- Rear shell of a touchscreen console on a lobby robot.
- Datum: the middle of the crease between screen face and reader face; x across, y up the screen, z out of it. The reader face bends back 29° below the crease.
- Front shell: meets this one 14 mm behind the screen face. Outline 395 mm wide, 228 mm up, 93 mm down.
- Its six bosses, 7.5 mm across, end at x ±175 with (y, z) = (200, −20), (45, −20) and (−55, −52). Screws come from behind.
- Screen, 1.5 kg: back at z −19, M4 threads at x ±37.5, y 47.5 and 122.5.
- Steel bracket: flat face at z −36 behind the screen. It carries everything.
- Leads enter at (0, 85), in a 28 mm way.
- Readers and plugs reach 31 mm behind the reader face.
- Hands stand 199 mm to each side.
- A visitor pushes the screen with 50 N.
- 300 a year.

The shell needs posts, screw wells and a clean outside, which sheet forming can't give, so it is injection moulded in ABS with 3 mm walls and 2° of draft, then painted.

The screen's load mustn't hang on plastic. Four hollow posts, 9 mm across, fill the 17 mm between screen and bracket. Long screws through them clamp steel, post and screen together, so a push mainly squeezes the posts.

Six wells take the front shell's bosses. Two large mouldings never shrink quite alike, so only the two middle wells locate: one round socket of 7.8 mm, and one slot of the same height that leaves play across. The other four are 8.7 mm wide and give a boss 0.6 mm each way. There and at the slot the 3.5 mm screws pass 4.5 mm holes, so the play that counts is 0.5 mm each way.

Behind the readers the back runs parallel to their face, about 41 mm deep inside, so the plugs fit. The rear edges are rounded by 14 mm.

CAD program (build123d, mm):

```python
"""Console back."""

import math
from functools import cache
from itertools import pairwise
from build123d import *

CUT = Mode.SUBTRACT
KEEP = Mode.INTERSECT
CLEAR = {3: 3.4, 4: 4.5, 5: 5.5, 6: 6.6, 8: 9}  # clearance holes, by thread


def cos(a):
    return math.cos(math.radians(a))


def tan(a):
    return math.tan(math.radians(a))


def grid(x, y, centre=(0, 0)):
    return [(centre[0] + i * x, centre[1] + j * y) for i in (1, -1) for j in (1, -1)]


def pair(x, y=0):
    return [(x, y), (-x, y)]


WALL, THIN, DRAFT = 3, 2.5, 2  # wall of both shells; floor of a screw well and wall of the finger recess; draft in degrees
LEAN = 29
CONSOLE_W, CONSOLE_UP, CONSOLE_DOWN, CONSOLE_CORNER = 395, 228, 93, 18
CONSOLE_RIM, CONSOLE_T, CONSOLE_BELLY = 14, 36, 50  # depths of the face, of the whole behind the screen, and behind the readers
CONSOLE_SCREWS = [(x, y, z) for y, z in ((200, -20), (45, -20), (-55, -52)) for x in (175, -175)]  # z: where boss meets well
CONSOLE_LOCATOR, CONSOLE_SLOT = CONSOLE_SCREWS[2:4]  # the middle wells set the face on the back, one round and one slotted
SCREEN_W = 286
SCREEN_H = 199
SCREEN_Y = 112
SCREEN_BACK = -19
VESA_Y, VESA_HOLES = 85, grid(37.5, 37.5, (0, 85))  # VESA 75
SLOT_X, SLOT_Y, SLOT_L, SLOT_W = 153, 191, 30, 3
FINGER_Y, FINGER_Z, FINGER_W, FINGER_H, FINGER_SEAT = -50, -37.5, 20, 28, -48
FINGER_HOLES = pair(30, FINGER_Y)
CABLE_HOLE = 28
BOSS_D, PILOT, SOCKET = 7.5, 2.9, 1.5  # bosses for 3.5 tapping screws, and how far they enter their wells
SOCKET_CLOSE, SOCKET_FREE, SCREW_CLOSE, SCREW_FREE = 7.8, 8.7, 4, 4.5  # a well's socket and screw hole, where it locates and where it leaves room for shrinkage


def box(x0, x1, y0, y1, z0, z1):
    return Solid.make_box(abs(x1 - x0), abs(y1 - y0), abs(z1 - z0), Plane((min(x0, x1), min(y0, y1), min(z0, z1))))


def rod(d, start, end, draft=0):
    """A cylinder, or a cone that widens from start by its draft."""
    way = Vector(end) - Vector(start)
    at = Plane(start, z_dir=way)
    return Solid.make_cone(d / 2, d / 2 + way.length * tan(draft), way.length, at) if draft else Solid.make_cylinder(d / 2, way.length, at)


def drill(d, places=((0, 0),), on=Plane.XY, depth=None):
    """Holes in the part that is being built: through, or depth to each side of the plane."""
    with Locations(on), Locations(*places):
        Hole(d / 2, depth)


def rounded(corners):
    """A sketch through corners (x, y) or (x, y, radius)."""
    turn = sum(a[0] * b[1] - a[1] * b[0] for a, b in pairwise([*corners, corners[0]]))
    with BuildSketch() as shape:
        Polygon(*[c[:2] for c in corners[::1 if turn > 0 else -1]], align=None)
        for x, y, r in (c for c in corners if len(c) == 3):
            fillet(shape.vertices().sort_by_distance((x, y, 0))[0], r)
    return shape.sketch


def mirrored(right):
    """The corners of a symmetric outline, from those of its right side."""
    return [*right, *[(-c[0], *c[1:]) for c in right[::-1]]]


def console_prism(front, belly):
    """All that lies behind a bent face, which runs front deep under the screen and belly deep under the readers."""
    knee = (belly - front) / tan(LEAN)
    with BuildPart() as prism:
        with BuildSketch(Plane.YZ):
            add(rounded([(320, -front), (knee, -front, 26 - min(front, 14)), (-180, -belly - 180 * tan(LEAN)), (-180, -240), (320, -240)]))
        extrude(amount=280, both=True)
    return prism.part


def console_body(face, wall=0):
    way, past = (1 if face else -1), 70
    drop = CONSOLE_DOWN * tan(LEAN) * tan(DRAFT) * way  # keeps the rim's width along the bent seam
    grow = past * tan(DRAFT) - wall
    w, r = CONSOLE_W / 2 + grow, CONSOLE_CORNER + grow
    with BuildPart() as body:
        with BuildSketch(Plane.XY.offset(-CONSOLE_RIM - way * past)):
            add(rounded(mirrored([(w - drop, -CONSOLE_DOWN - grow + drop, r - drop), (w, 0, 2000), (w, CONSOLE_UP + grow, r)])))
        extrude(amount=way * 190, taper=DRAFT)
        if face:
            add(console_prism(wall, wall / cos(LEAN)), mode=KEEP)
        else:
            add(console_prism(CONSOLE_T - wall, CONSOLE_BELLY - wall / cos(LEAN)), mode=CUT)
        shown = [f for f in body.faces() if f.normal_at().Z * way > 0.5]
        fillet([e for f in shown for e in f.edges() if sum(e in g.edges() for g in shown) == 1], (7 if face else 14) - wall)
    return body.part


def finger_recess(wall=0):
    with BuildPart() as recess:
        with BuildSketch(Plane.XY.offset(FINGER_Z - wall)), Locations((0, FINGER_Y)):
            RectangleRounded(FINGER_W + 10 + 2 * wall, FINGER_H + 5 + 2 * wall, 4 + wall)
        extrude(amount=30, taper=-14)
    return recess.part


def boss(x, y, seat, wall):
    """A screw boss from its seat to the inside of a wall, and its pilot hole, cored down to that wall."""
    way = math.copysign(1, wall - seat)
    return rod(BOSS_D, (x, y, seat), (x, y, wall + 4 * way), 0.6), rod(PILOT, (x, y, seat - way), (x, y, wall), -0.5)


def well(x, y, seat, way, close=True):
    """A screw well from its seat to the outside: its body, its bore, and the socket that takes a boss's tip."""
    def at(depth):
        return (x, y, seat + way * depth)
    hole, mouth = (SCREW_CLOSE, SOCKET_CLOSE) if close else (SCREW_FREE, SOCKET_FREE)
    return rod(12, at(-SOCKET), at(45), 1), rod(8, at(THIN), at(45), 1) + rod(hole, at(-1), at(5)), rod(mouth, at(0), at(-SOCKET - 1))


@cache
def console_outside(face):
    with BuildPart() as outside:
        add(console_body(face))
        if face:
            add(finger_recess(), mode=CUT)
            with BuildSketch(Plane.XY.offset(-2 * WALL)):
                with Locations((0, SCREEN_Y)):
                    RectangleRounded(SCREEN_W, SCREEN_H, 5)
                with Locations(*pair(SLOT_X, SLOT_Y)):
                    SlotOverall(SLOT_L, SLOT_W, rotation=90)
            extrude(amount=4 * WALL, taper=-1, mode=CUT)
            with BuildSketch(Plane.XY.offset(FINGER_Z)), Locations((0, FINGER_Y)):
                RectangleRounded(FINGER_W, FINGER_H, 2)
            extrude(amount=-2 * WALL, mode=CUT)
        else:
            add([well(*at, -1, at == CONSOLE_LOCATOR)[1] for at in CONSOLE_SCREWS], mode=CUT)
            add([rod(CLEAR[4], (x, y, SCREEN_BACK + 1), (x, y, -CONSOLE_T - 1), 1) for x, y in VESA_HOLES], mode=CUT)
            drill(CABLE_HOLE, [(0, VESA_Y)], Plane.XY.offset(-CONSOLE_T), 2 * WALL)
    return outside.part


@cache
def console_room(face):
    with BuildPart() as room:
        seam = console_prism(CONSOLE_RIM, CONSOLE_RIM)
        add([console_body(face, WALL), seam if face else box(-270, 270, -170, 310, -200, 90) - seam])
        if face:
            add(finger_recess(THIN), mode=CUT)
            for post, pilot in [boss(x, y, seat, min(0, y * tan(LEAN) - 1) - WALL) for x, y, seat in [*CONSOLE_SCREWS, *[(*at, FINGER_SEAT) for at in FINGER_HOLES]]]:
                add(post, mode=CUT)
                add(pilot)
        else:
            for at in CONSOLE_SCREWS:
                body, _, socket = well(*at, -1, at == CONSOLE_LOCATOR)
                add(body, mode=CUT)
                if at != CONSOLE_SLOT:
                    add(socket)
            with BuildSketch(Plane(CONSOLE_SLOT)):
                SlotOverall(SOCKET_FREE + 0.3, SOCKET_CLOSE)
            extrude(amount=SOCKET + 1)
            add([rod(9, (x, y, SCREEN_BACK), (x, y, -CONSOLE_T), 1) for x, y in VESA_HOLES], mode=CUT)
    return room.part


face = False

with BuildPart() as half:
    add(console_outside(face))
    add(console_room(face), mode=CUT)

result = half.part
```
